Two driven wheels of a small vehicle run on one axle that doesn't turn. It sits in a folded steel carrier. Datum: y from the middle of the axle.

- Carrier walls: y = 73.2 to 78 on each side, with reamed 22.25 mm holes in line. They are of S235. Two webs are welded between them, 28.5 mm before and behind the axle's centreline, and end 7 mm above it.
- Outside each wall, on the axle: a spacer with 20.2 mm bore from y = 78 to 111, then two 6204 bearings with 20 mm bore, up to y = 139.
- A 4 mm washer and an M8 × 20 screw at each end must clamp bearings and spacer against the carrier wall.
- Worst load per wheel, at y = 125: 400 N upward and 180 N fore and aft. A chain adds 310 N fore and aft at y = 93.
- Wheels and bearings must be replaceable with the axle in place.
- 30 a year. Dry indoor floors, frequent stops.

Clamping decides the lengths. The two shoulders lie at y = 77.6, 0.4 mm inside the carrier's outer faces, so the spacers press on the carrier and not on the axle. The ends stop at y = 138, 1 mm short of the bearings, so the washers press on the inner rings.

The screws also pull the two carrier walls toward each other, and only the webs brace these. At the usual 25 N m an M8 screw pulls with 16 kN, which would bend the walls in. So both screws get 5 N m and medium thread locker. That gives 3.1 kN, still many times what a tyre can push sideways. Counted as a strip 60 mm wide, less the hole, that rests freely on the webs, the wall then bears about 210 MPa of its 235. While a screw is turned, grip pliers hold the bar from below, between the walls.

The middle stays as bright C45 bar of 22.225 mm, which already fits the reamed 22.25 mm holes. Only the seats are turned, to 19.99 mm, so that the bearings slide on by hand.

The weakest place is the seat beside the carrier. Upward, 400 N × 47 mm gives 18.8 N m. Fore and aft, 180 N × 47 mm and 310 N × 15 mm give 13.1 N m. Together that is 23 N m, or 29 MPa on a 20 mm section, which leaves ample reserve for shocks.

Each end is tapped M8, 20 mm deep. The screw enters 15 mm, so it clamps before it bottoms.

The part in CadQuery (millimetres):

```python
"""Axle. It lies along z, with z = 0 at its middle: z here is the brief's y."""

import cadquery as cq

PITCH = {3: 0.5, 4: 0.7, 5: 0.8, 6: 1, 8: 1.25, 10: 1.5, 12: 1.75}  # ISO metric coarse
TRACK = 250
CARRIER_HALF = 78
WHEEL_BEARING = (20, 47, 14)  # 6204
BEARING_Y = (TRACK / 2 - WHEEL_BEARING[2], TRACK / 2 + WHEEL_BEARING[2])
AXLE_D = 22.225
AXLE_SEAT_D = 19.99
AXLE_SHORT = (0.4, 1)
AXLE_TAP = 20


def blind_threads(body, d, face, depth):
    """Tapped to the depth, and drilled three pitches deeper."""
    body = body.faces(face).workplane().hole(d, depth)
    return body.faces(face).workplane().hole(round(d - PITCH[d], 1), depth + 3 * PITCH[d])


shoulder, end = CARRIER_HALF - AXLE_SHORT[0], BEARING_Y[1] - AXLE_SHORT[1]
seats = cq.Workplane("XY").cylinder(2 * end, AXLE_SEAT_D / 2).edges("%CIRCLE").chamfer(1)
part = (
    cq.Workplane("XY")
    .cylinder(2 * shoulder, AXLE_D / 2)
    .edges("%CIRCLE")
    .chamfer(0.5)
    .union(seats)
)
for face in ("<Z", ">Z"):
    part = blind_threads(part, 8, face, AXLE_TAP)

result = part
```
